Needed: 3,000 ports a year for the front row of a vacuum manifold. Each carries a sample from a stopcock above the lid to a test tube below it. Heights are from the lid's top face.

- Lid: 23 mm thick. The hole has a 10 mm, 90 degree countersink, M8 thread to 14 mm deep, and a reamed 6.0 mm bore from 16 mm down to the underside.
- Stopcock: male Luer slip to ISO 80369-7, pushed in by hand with about 25 N. The port's mouth stands at +17 mm, which sets the stopcock's height.
- Outlet: takes Luer needles under the lid. The tube's mouth is at -39 mm; the outlet ends above it by 10 mm at most.
- Sample path 1.5 mm or wider.
- Airtight at 80 kPa below room pressure.
- Methanol, acetonitrile and hexane at room temperature.
- One fitter assembles everything, so loose seals are unwelcome.

One PP moulding does the work of a port, a thread and a seal. Its M8 thread draws a plug of 6.1 mm into the 6.0 mm bore until a conical collar lands in the countersink. The plug is held to 0.04 mm either way, so in a true 6.0 mm bore it is 0.06 to 0.14 mm tight and needs no O-ring. It seals on a land only about 1.85 mm long, which keeps the turning force down.

Driving it in may take 0.8 N m, an estimate still to be tested. That gives 800/51 mm³ = 16 MPa of shear at the thread's root, below the 12 mm hexagon and the 7 mm neck.

The male Luer begins 1 mm below the lid, so a needle can go fully on, and ends at -32.5 mm, 6.5 mm above the tube.

The bore is cored from both ends and narrows to 2 mm where the cores meet. Round the female Luer the head is cored out 7.5 mm deep. This leaves a 1 mm wall at its mouth; solid, the head would be about 4 mm thick lower down and could sink and spoil the taper.

CAD program (CadQuery, mm):

```python
"""Short port."""

import math

import cadquery as cq

M8 = (8, 1.25)
EDGE = 0.5
CORE_DRAFT = 0.6
LUER_TAPER = 0.06
LUER_TIP = 3.97
LUER_MOUTH = 4.29
LUER_L = 8.5
LUER_ROOT, LUER_FLOOR = LUER_TIP + LUER_TAPER * LUER_L, LUER_MOUTH - LUER_TAPER * LUER_L
WAY_D, WAY_MOUTH = 2, 2.5  # the sample's bore
LID_H = 23
PORT_NECK_D, PORT_NECK_H = 7, 7.5
PORT_HEAD_D, PORT_TOP_D, PORT_AF = 13, 10.5, 12
PORT_DROP = LID_H + 1  # where the male Luer begins
SHORT_PORT_H = 17
PORT_STUD = 12
PORT_DRILL = 16
PORT_COLLAR_D = 10
PORT_HOLE, SPIGOT_TIGHT = 6, 0.1  # the thread draws a seamless plug into the lid's reamed hole, where it seals
SPIGOT_TOP_D, SPIGOT_END, SPIGOT_LEAD = 6.5, 18, 2  # a short sealing land, so that the port turns in freely
PORT_BORE, PORT_STEP = 3.4, -10
HUB_WALL, MOAT_W, MOAT_DEPTH, MOAT_RIB = 1, 1.2, 7.5, 0.6  # the head is cored out round its Luer, so that this doesn't sink


def revolved(outline):
    """A round feature about z, from an outline of (diameter, z) points."""
    points = [(0, outline[0][1]), *[(d / 2, z) for d, z in outline], (0, outline[-1][1])]
    return cq.Workplane("XZ").polyline(points).close().revolve(360, (0, 0, 0), (0, 1, 0))


def port_cores(height):
    """The two halves of a port's bore, each from where they meet to its mouth."""
    return ([(WAY_D, PORT_STEP), (PORT_BORE, PORT_NECK_H), (LUER_FLOOR, height - LUER_L), (LUER_MOUTH, height)],
            [(WAY_D, PORT_STEP), (WAY_MOUTH, -PORT_DROP - LUER_L)])


height = SHORT_PORT_H

waist, spigot, hub = (PORT_NECK_H + height) / 2, PORT_HOLE + SPIGOT_TIGHT, LUER_MOUTH / 2 + HUB_WALL
port = (
    cq.Workplane("XY")
    .polygon(6, PORT_AF / math.cos(math.pi / 6))
    .extrude(height)
    .intersect(revolved([(PORT_NECK_D, 0), (PORT_NECK_D, PORT_NECK_H - EDGE), (PORT_HEAD_D, PORT_NECK_H),
                         (PORT_HEAD_D, waist), (PORT_TOP_D, height)]))
    .union(revolved([(PORT_NECK_D, EDGE / 2), (PORT_COLLAR_D, 0), (M8[0], (M8[0] - PORT_COLLAR_D) / 2),
                     (M8[0], -PORT_STUD), (SPIGOT_TOP_D, -PORT_STUD - EDGE), (spigot, -PORT_DRILL), (spigot, -SPIGOT_END),
                     (spigot - EDGE, -SPIGOT_END - SPIGOT_LEAD), (LUER_ROOT, -PORT_DROP), (LUER_TIP, -PORT_DROP - LUER_L)]))
)

# the moat narrows towards its floor, and a rib crosses it on either side of the hub
draft = MOAT_DEPTH * math.tan(math.radians(CORE_DRAFT))
floor = height - MOAT_DEPTH
rib = (
    cq.Workplane("YZ")
    .polyline([(-MOAT_RIB / 2 - draft, floor), (MOAT_RIB / 2 + draft, floor), (MOAT_RIB / 2, height), (-MOAT_RIB / 2, height)])
    .close()
    .extrude(PORT_AF / 2, both=True)
)
moat = (
    revolved([(2 * (hub + MOAT_W - draft), floor), (2 * (hub + MOAT_W), height)])
    .cut(revolved([(2 * (hub + draft), floor), (2 * hub, height)]))
    .cut(rib)
)
port = port.cut(moat)

for core in port_cores(height):
    port = port.cut(revolved(core))

result = port
```
